- Fills the gap between a vibrating screen's side wall and the lower part of an unbalance motor's seat.
- Datum: the motor's middle; y toward the feed end, z up.
- Wall: 3 mm sheet. At z -53 it folds 23 mm inward, and from there up a doubler, flush with its outer face, bridges the recess. The floor pan meets the wall between z -106 and -89, and a rib under the pan at y -25, down to z -136. Its bottom fold starts at z -162.
- Seat: 210 x 165 mm, its long side rising 40° toward the feed, its back 10 mm off the wall. Bars 10 mm square already close the gap along the two upper edges; the two lower edges are open.
- One M12 bolt ends 2 mm behind the seat, at y 6, z -77.
- The motor pulls 2,000 N at 24 Hz, 97 mm outside the wall. A cross tube shares the moment.
- 120 a year.

The lower part of the seat has only 3 mm sheet behind it, and the pan's seam runs through that area. A plate that fills the 10 mm gap is (10/3)³ = 37 times as stiff in bending as the sheet.

It is laser cut from 10 mm S235, which welds to the wall and the seat. A flat plate without a handed feature fits both sides of the machine, so one blank covers all 120.

The top laps 8 mm onto the doubler, so no strip of bare sheet is left between them. The foot goes down to z -148, past the seam and 17 mm below the seat's lowest corner, and crosses the line of the pan's rib. Two arms, 10 mm wide, follow the seat's lower edges up to the bars and close the frame. An 18 mm hole clears the end of the one motor bolt that falls on the plate.

CAD program (build123d, mm):

```python
"""Seat pad. Backs all of the seat that lies below the doubler, and bridges the pan's seam. Its two arms close the frame of ribs.
About the motor's middle: y toward the feed, z up."""

import math
from build123d import *

def sin(degrees):
    return math.sin(math.radians(degrees))


def cos(degrees):
    return math.cos(math.radians(degrees))


def tan(degrees):
    return math.tan(math.radians(degrees))


WAIST_LOW = 325
MOTOR_Y, MOTOR_Z, MOTOR_TILT = 745, 378, 40
SEAT_LENGTH = 210
SEAT_WIDTH = 165
SEAT_RIB = 10
SEAT_PAD_LOW, SEAT_PAD_TOP, SEAT_PAD_YS, SEAT_PAD_CORNER, BOLT_ROOM_D = 230, 333, (685, 760), 20, 18  # under a seat's lower corner
MOTOR_BOLTS = (90, 125)


def outline(plane, corners):
    """A face on the plane through corners (u, v), or (u, v, radius) where they are rounded."""
    points = [Vector(c[0], c[1]) for c in corners]
    turns = []
    for k, (here, corner) in enumerate(zip(points, corners)):
        if len(corner) == 2:
            turns.append([here])
            continue
        back, on = ((points[j % len(points)] - here).normalized() for j in (k - 1, k + 1))
        half, radius = back.get_angle(on) / 2, corner[2]
        crown = here + (back + on).normalized() * (radius / sin(half) - radius)
        turns.append([here + back * (radius / tan(half)), crown, here + on * (radius / tan(half))])
    rim = []
    for turn, following in zip(turns, turns[1:] + turns[:1]):
        if len(turn) == 3:
            rim.append(Edge.make_three_point_arc(*turn))
        rim.append(Edge.make_line(turn[-1], following[0]))
    shape = Face(Wire(rim))
    return plane * (shape if shape.normal_at().Z > 0 else -shape)


along, down = Vector(cos(MOTOR_TILT), sin(MOTOR_TILT)), Vector(sin(MOTOR_TILT), -cos(MOTOR_TILT))

def arm(tip, run, inward):
    """Up the seat's edge to the tip, and back inside it to the pad's top."""
    inner = tip + inward * SEAT_RIB
    root, crook = (start + run * ((z - MOTOR_Z - start.Y) / run.Y) for start, z in ((tip, WAIST_LOW), (inner, SEAT_PAD_TOP)))
    return [(root.X, root.Y), (tip.X, tip.Y), (inner.X, inner.Y), (crook.X, crook.Y, SEAT_PAD_CORNER)]

rear = arm(along * (SEAT_LENGTH / 2) + down * (SEAT_WIDTH / 2), along, -down)
front = arm(along * (-SEAT_LENGTH / 2) + down * (SEAT_RIB - SEAT_WIDTH / 2), down, along)
foot = [(y - MOTOR_Y, SEAT_PAD_LOW - MOTOR_Z, SEAT_PAD_CORNER) for y in SEAT_PAD_YS]
with BuildPart() as pad:
    extrude(outline(Plane.YZ, foot + rear + front[::-1]), SEAT_RIB)
    with Locations(Plane.YZ), Locations(along * (-MOTOR_BOLTS[0] / 2) + down * (MOTOR_BOLTS[1] / 2)):
        Hole(BOLT_ROOM_D / 2)

result = pad.part
```
